One sheet of the stator stack in a six-pole, three-phase servomotor that turns at up to 8,000 rpm, so its field alternates at 400 Hz.

- The stack is 57 mm long and holds 114 sheets; 342,000 sheets are needed a year.
- It is bonded into a round housing bore of 35 H7.
- The rotor is 18.8 mm across and needs about 0.4 mm of air all round.
- Nine coils, each on its own tooth, have 60 turns of 0.28 mm wire. They are wound in place through the slots' mouths.
- Insulation of 0.2 mm lines every slot and is held in at the mouth.
- The winding reaches about 150 °C.

57 mm over 114 sheets makes each one 0.5 mm thick, and M400-50A is a common grade in that thickness. At this number only a progressive die makes sense.

The outside is 34.96 mm, which leaves 0.04 mm in the bore for the bond. The inside is 19.6 mm, for the 0.4 mm air gap. The nine teeth are 3.4 mm wide. The ring behind them carries a little more than half of one tooth's flux, so its 2.2 mm at the narrowest place is enough.

That leaves about 25 mm² in each slot. Two coil sides of 60 turns hold 7.4 mm² of copper, a fill of about 30 %, which winding in place can reach with the liner in. The mouth is 1.8 mm wide to let the wire in, and the tooth tips, 0.8 mm thick there, keep liner and coil from moving toward the rotor. The slots' corners are rounded by 0.5 mm.

The part in CadQuery (millimetres):

```python
"""Stator lamination."""

from math import cos, radians, tan
import cadquery as cq

SLIP = 0.02  # room for the bond on each side, taken off the sheet's radius
STATOR_D = 35
SLOTS, FIRST_TOOTH = 9, 240
SHEET_T = 0.5
STATOR_BORE = 19.6
TOOTH_W, SLOT_MOUTH, SLOT_FROM, SLOT_TO, SLOT_R = 3.4, 1.8, 10.6, 15, 0.5
TOOTH_ANGLES = [FIRST_TOOTH + k * 360 / SLOTS for k in range(SLOTS)]
SLOT_ANGLES = [a + 180 / SLOTS for a in TOOTH_ANGLES]


def slot_side(s, inset=0.0):
    """Half the width of a stator slot at s from the axis."""
    pitch = radians(180 / SLOTS)
    return s * tan(pitch) - (TOOTH_W / 2 + inset) / cos(pitch)


SLOT_POINTS = [(STATOR_BORE / 2 - 0.8, SLOT_MOUTH / 2), (SLOT_FROM, SLOT_MOUTH / 2), (SLOT_FROM, slot_side(SLOT_FROM)), (SLOT_TO, slot_side(SLOT_TO))]


def stator_slot():
    return (
        cq.Workplane("XY")
        .polyline([(s, -t) for s, t in SLOT_POINTS] + SLOT_POINTS[::-1])
        .close()
        .extrude(SHEET_T)
        .edges("|Z")
        .filter(lambda e: abs(e.Center().y) > SLOT_MOUTH / 2 + 0.01)
        .fillet(SLOT_R)
    )


slot = stator_slot().val()

lamination = (
    cq.Workplane("XY")
    .circle(STATOR_D / 2 - SLIP)
    .circle(STATOR_BORE / 2)
    .extrude(SHEET_T)
)
for angle in SLOT_ANGLES:
    lamination = lamination.cut(
        cq.Workplane(obj=slot.rotate(cq.Vector(0, 0, 0), cq.Vector(0, 0, 1), angle))
    )

result = lamination
```
